The eyes of a toy robot glow in a different colour left and right, from lamps on a board behind an opal lens. This part keeps the two colours apart, stops light from leaking sideways, and presses the lens's flange against the face. Measure from the board's front face and the face's midline. The flange lies 5.5 mm in front of the board, and both have the same outline, with corners at (±26, −13.5), (±29.5, −2), (±29.5, 17) and (±19, 26.5) rounded to 4 mm; the part may not stand out past it. Two posts cross the gap at (0, −6) and (0, 18), 4.5 mm across at the board and 4.7 at the flange, and take the screws that pull the board down. It works indoors, and 20,000 are needed yearly.

A frame 5.7 mm high fills the gap, so that the board's two screws clamp the lens through it and it needs no fastening of its own. The posts are why it is 0.2 mm higher than the gap of 5.5 mm. They end at the board too, so with a frame of 5.5 mm the screws pull the board onto them, and one that comes out slightly short leaves the lens loose. At 5.7 mm the board bears on the frame and stays 0.2 mm clear of the posts; it sits that much further back, and its screws bite that much less deep. The frame follows the shared outline, which gives the flange support all round its edge.

It is moulded in white ABS, which throws stray light back toward the lens. The wall is 1.4 mm at the foot and 1.2 at the top, with 1 degree of draft inside and out, so the whole frame lies in one half of the mould.

A partition on the midline, 1.2 mm thick at its top, separates the two colours. It would run into the posts, so it widens there into two rings. Their bores taper with the posts and leave 0.15 mm all round, which also locates the frame.

The model, in FreeCAD:

```python
"""Light baffle. Keeps the lamps' light in, and clamps the eye lens. Its origin lies on the lamp board"""

import math
import FreeCAD as App
import Part
from FreeCAD import Vector

DRAFT = 1
SMALL_BOSS = 4.5
FACE_POSTS = [(0, -6), (0, 18)]
LIGHT_BOX = [(26, -13.5), (29.5, -2), (29.5, 17), (19, 26.5)]
BAFFLE_H = 5.5 + 0.2  # the posts' length up to the flange, and what keeps the board clear of them
BAFFLE_WALL = 1.2


def paired(half):
    """A closed outline from its half at +x, which keeps off the centre line."""
    return [*half, *((-p[0], *p[1:]) for p in half[::-1])]


def lean(height, degrees=DRAFT):
    return abs(height) * math.tan(math.radians(degrees))


def posts(places, root, tip, d, draft=0.9):
    """Drafted bosses or core pins from the height root to the height tip, where they are d across."""
    way = Vector(0, 0, tip - root)
    return [Part.makeCone(d / 2 + lean(tip - root, draft), d / 2, abs(tip - root), Vector(x, y, root), way) for x, y in places]


def rib(x0, x1, y0, y1, root, tip, draft=DRAFT):
    """A drafted rib or pocket with that rectangle at its tip."""
    wires = []
    for g, z in ((lean(tip - root, draft), root), (0, tip)):
        corners = [Vector(x0 - g, y0 - g, z), Vector(x1 + g, y0 - g, z), Vector(x1 + g, y1 + g, z), Vector(x0 - g, y1 + g, z)]
        wires.append(Part.makePolygon(corners + corners[:1]))
    return Part.makeLoft(wires, True, True)


def rounded(points, radius, grow=0, z=0):
    """A convex, counterclockwise polygon with round corners, then offset outwards by grow, at the height z."""
    corners = [Vector(x, y, z) for x, y in points]
    arcs = []
    for k, p in enumerate(corners):
        before = (p - corners[k - 1]).normalize()
        after = (corners[(k + 1) % len(corners)] - p).normalize()
        n0 = Vector(before.y, -before.x, 0)
        n1 = Vector(after.y, -after.x, 0)
        centre = p - (n0 + n1) * (radius / (1 + n0.dot(n1)))
        middle = (n0 + n1).normalize()
        r = radius + grow
        arcs.append((centre + n0 * r, centre + middle * r, centre + n1 * r))
    edges = []
    for k, arc in enumerate(arcs):
        edges.append(Part.Arc(*arc).toShape())
        edges.append(Part.LineSegment(arc[2], arcs[(k + 1) % len(arcs)][0]).toShape())
    return Part.Wire(edges)


def light_box(grow=0, taper=DRAFT):
    """The light box's drafted block, which narrows upwards with a positive taper."""
    outline = paired(LIGHT_BOX)
    top = grow - math.copysign(lean(BAFFLE_H, abs(taper)), taper)
    return Part.makeLoft([rounded(outline, 4, grow), rounded(outline, 4, top, BAFFLE_H)], True, True)


part = light_box().cut(light_box(-BAFFLE_WALL - 0.2, -DRAFT))
part = part.multiFuse([
    rib(-BAFFLE_WALL / 2, BAFFLE_WALL / 2, LIGHT_BOX[0][1] + 0.5, LIGHT_BOX[-1][1] - 0.5, 0, BAFFLE_H),
    *posts(FACE_POSTS, 0, BAFFLE_H, SMALL_BOSS + 0.4 + 2 * BAFFLE_WALL),
]).removeSplitter()
for pin in posts(FACE_POSTS, BAFFLE_H, 0, SMALL_BOSS + 0.3):
    part = part.cut(pin)

result = part.removeSplitter()
Part.show(result)
```
